Two arms hang from a bridge and carry a camera ball between them. One has the tilt motor, the other the encoder; one design should serve both. 48 a year.

Datum: tilt axis and the arm's inner face; v up, u sideways.
- Bearing: 42 mm outside, 7 mm wide, fitted from inside.
- Bridge: underside at v 121. Two M4 screws at u ±13 and two 3 mm dowels at u ±5, all 5 mm out from the inner face.
- Motor cup, inside: four M3 on a 65 mm circle, at 45 degrees. Its lead passes at v 25.3 in a 6 mm bush.
- Encoder reader, outside: M3 at u ±6.5, v 29.5.
- Outer cover: M3 at u ±33, v 0. Above v 50 its slot is 36.6 mm wide and 10.3 mm deep.
- Tilt stop: a 5 mm pin at v -29.
- Cables cross the arm between v 51 and 96.
- Load: 5 kg at 7 g, shared by two arms.
- Salt air.

The arm must hold a bearing true to a bridge 121 mm away; strength is easy. Each arm carries 5 × 7 × 9.81 / 2 = 172 N. Beside the window 20 × 10 mm of metal is left. A straight pull gives it 0.9 MPa; the same load along the tilt axis, 100 mm below the window's top, bends it to 172 × 100 / (20 × 10² / 6) = 52 MPa. 6061-T6 yields at 240 MPa. I mill it from 6061-T6 plate in two set-ups, bore the bearing seat, and tap and ream the end holes in a jig. Against the salt it is then anodised and sealed, with the bearing seat, pin holes and threads plugged so that they keep their size. There steel meets bare aluminium, so bearing and pins go in with retaining compound and the screws with thread locker, which fill the gaps and keep salt water out.

It is 10 mm thick. The 7 mm bearing seat then leaves a 3 mm shoulder, with a 39 mm hole through it, and an M4 thread in the end keeps 3 mm of metal on each side. Dowels beside the screws fix the axis when the arm is refitted.

A disc of 40 mm radius surrounds the bearing and holds the motor and cover screws. The neck narrows to 36 mm for the cover's slot. A 16 × 52 mm window in it passes the cables. Every arm has the holes for both motor and encoder, so there is no left or right.

The model, in CadQuery:

```python
"""Yoke arm. Drawn flat: z = 0 is its inner face, y points up."""

import math
import cadquery as cq

ARM_T, ARM_R, ARM_NECK = 10, 40, 36
BRIDGE_Z = 121
SMALL_BEARING = (30, 42, 7)
DOWEL = (3, 10)
ARM_DOWEL_Y = 5
STOP_BORE = 4.98
STOP_POST_AT = (0, -29)
TILT_PCD = 65
READER_R = 29.5
TILT_LEAD = (0, 25.3)

READER_SCREWS = [(-6.5, READER_R), (6.5, READER_R)]
CHEEK_SCREWS = [(-33, 0), (33, 0)]
BRIDGE_SCREWS = [(-13, 0), (13, 0)]
BRIDGE_DOWELS = [(-ARM_DOWEL_Y, 0), (ARM_DOWEL_Y, 0)]

half, wide = ARM_NECK / 2, ARM_NECK / 2 + 6
neck = math.sqrt(ARM_R ** 2 - wide ** 2)

ARM_WINDOW = (
    cq.Workplane("XY")
    .center(0, 74)
    .rect(16, 52)
    .extrude(ARM_T)
    .edges("|Z")
    .fillet(7)
)

part = (
    cq.Workplane("XY")
    .moveTo(wide, neck)
    .lineTo(half, neck + 6)
    .lineTo(half, BRIDGE_Z)
    .lineTo(-half, BRIDGE_Z)
    .lineTo(-half, neck + 6)
    .lineTo(-wide, neck)
    .threePointArc((0, -ARM_R), (wide, neck))
    .close()
    .extrude(ARM_T)
    .edges(cq.selectors.BoxSelector((-half - 1, neck + 5, -1), (half + 1, neck + 7, ARM_T + 1)))
    .fillet(12)
    .cut(ARM_WINDOW)
)

part = (
    part
    .pushPoints([(0, 0)]).circle((SMALL_BEARING[1] + 0.02) / 2).cutBlind(SMALL_BEARING[2])
    .pushPoints([(0, 0)]).circle((SMALL_BEARING[1] - 3) / 2).cutThruAll()
    .polarArray(TILT_PCD / 2, 45, 360, 4).circle(3.4 / 2).cutThruAll()
    .pushPoints(READER_SCREWS + CHEEK_SCREWS).circle(3 / 2).cutThruAll()
    .pushPoints([TILT_LEAD]).circle(6 / 2).cutThruAll()
    .pushPoints([STOP_POST_AT]).circle(STOP_BORE / 2).cutThruAll()
)

bridge_face = cq.Workplane("XZ", origin=(0, BRIDGE_Z, ARM_T / 2))
part = part.cut(bridge_face.pushPoints(BRIDGE_SCREWS).circle(4 / 2).extrude(12))
part = part.cut(bridge_face.pushPoints(BRIDGE_DOWELS).circle(DOWEL[0] / 2).extrude(6))

result = part
```
